The gripper of an underwater arm is shut by a screw that pulls a rod. The screw's nut is turned by an electric motor; this part joins nut, motor magnets and bearings into one rotor. Measure from the rear bearing's rear face, forward to the hand.

1. Two angular contact bearings, 25 × 37 × 7 mm, at 0 to 7 and 27 to 34 mm. Only their inner rings, 28.8 mm across, may be touched.
2. Magnet ring, 30 mm bore, 36.6 outside, 10 long, at 12.2 to 22.2 mm, bonded.
3. Roller nut, 19 mm across and 26 long, put in from the rear and clamped by an M21 × 1 plug that reaches 6 mm in.
4. The 8 mm screw passes right through. The 9 mm rod is pinned to its front end beforehand, and goes in through the sleeve from the rear with screw and nut.
5. Peak pull on the nut 2950 N, forward; speed 2400 rpm.
6. Dry and greased inside. 120 a year.

Everything on this rotor must run true to one axis, so it is a single piece turned from 7075-T6 bar, 34 mm long.

The nut slides into a 19.03 mm bore and stops against a lip at the front. The lip is 2 mm thick and takes the pull in shear: 2950 / (π × 19 × 2) = 25 MPa. Behind the nut is the plug's thread, which ends in a 2 mm long relief round the nut's rear end. There the wall is thinnest, at 1.8 mm.

Both bearing seats are 25.01 mm, a light press for rings that turn with the sleeve. Their shoulders are 28.5 mm, just under the inner rings' 28.8, so they never rub the standing parts. The front shoulder passes the pull into the front bearing.

The magnets sit on 29.97 mm, which leaves a thin film for the glue, and a 32 mm collar stops them at the right place along the axis.

The model, in build123d:

```python
"""Jaw sleeve. z runs forward to the hand, and the rear bearing's rear face lies at z = 70."""

import math
from build123d import *

CHAMFER, FIT = 0.4, 0.03  # lead-in on every turned edge; clearance in diameter, taken off the magnets' seat and added to the nut's bore
BALL_PRESS = 0.01  # interference of a ball bearing's turning ring
WINDING = 4.2
ROTOR = (30, 36.6)
JAW_STATOR_AT = 79
JAW_WEB = (104, 108)
THRUST, THRUST_AT, THRUST_SHOULDER, JAW_NUT, PLUG_THREAD = (25, 37, 7), (70, 97), 28.5, (19, 26), 21
SCREW_D = 8


def steps(z, *rows):
    """(diameter, up to z) rows from z on, as (radius, z) points. A pair of diameters makes a cone."""
    points = []
    for d, end in rows:
        first, last = d if isinstance(d, tuple) else (d, d)
        points += [p for p in ((first / 2, z), (last / 2, end)) if not points or math.dist(p, points[-1]) > 1e-6]
        z = end
    return points


def broken(points, way, most=CHAMFER):
    """An outside (way 1) or a bore (way -1) with a chamfer on each edge that leads in from either end."""
    line = [(-1000, points[0][1]), *((way * r, z) for r, z in points), (-1000, points[-1][1])]
    out = []
    for k, (s, z) in enumerate(line[1:-1], 1):
        corner = [(s, z)]
        for side, passed in ((-1, line[:k]), (1, line[k + 1:])):
            (s0, z0), (s1, z1) = line[k + side], line[k - side]
            if s and abs(z0 - z) < 1e-6 and s > max(p[0] for p in passed) + 0.1 and abs(z1 - z) > 0.1 + 4 * abs(s1 - s):
                c = min(most, (s - s0) * 0.6, abs(z1 - z) / 3)
                corner = [(s - c, z), (s + (s1 - s) * c / abs(z1 - z), z - side * c)][::-side]
        out += corner
    return [(way * s, z) for s, z in out]


def section(outside, inside=None, most=CHAMFER):
    """Half the section of a turned piece. Without an outside, the room of a bore."""
    outer = broken(outside, 1, most) if outside else [p for p in broken(inside, -1) if p[0]]
    inner = broken(inside, -1, most) if outside and inside else [(0, outer[0][1]), (0, outer[-1][1])]
    with BuildSketch(Plane.XZ) as half:
        with BuildLine():
            Polyline(*outer, *inner[::-1], close=True)
        make_face()
    return half.sketch


def turned(outside, inside=None):
    with BuildPart() as piece:
        revolve(section(outside, inside), Axis.Z)
    return piece.part


JAW_ROTOR_AT = JAW_STATOR_AT + WINDING - 1
NUT_AT = JAW_WEB[0] - 2 - JAW_NUT[1]


def jaw_sleeve_outline():
    """Its shoulders touch the bearings' inner rings only."""
    rear, front = THRUST_AT[0] + THRUST[2], THRUST_AT[1]
    outside = steps(THRUST_AT[0], (THRUST[0] + BALL_PRESS, rear), (THRUST_SHOULDER, rear + 1), (ROTOR[0] - FIT, JAW_ROTOR_AT + 10), (ROTOR[0] + 2, front - 1),
                    (THRUST_SHOULDER, front), (THRUST[0] + BALL_PRESS, JAW_WEB[0]))
    return outside, steps(THRUST_AT[0], (PLUG_THREAD, NUT_AT), (PLUG_THREAD + 0.4, NUT_AT + 2), (JAW_NUT[0] + FIT, NUT_AT + JAW_NUT[1]), (SCREW_D + 2, JAW_WEB[0]))


result = turned(*jaw_sleeve_outline())
```
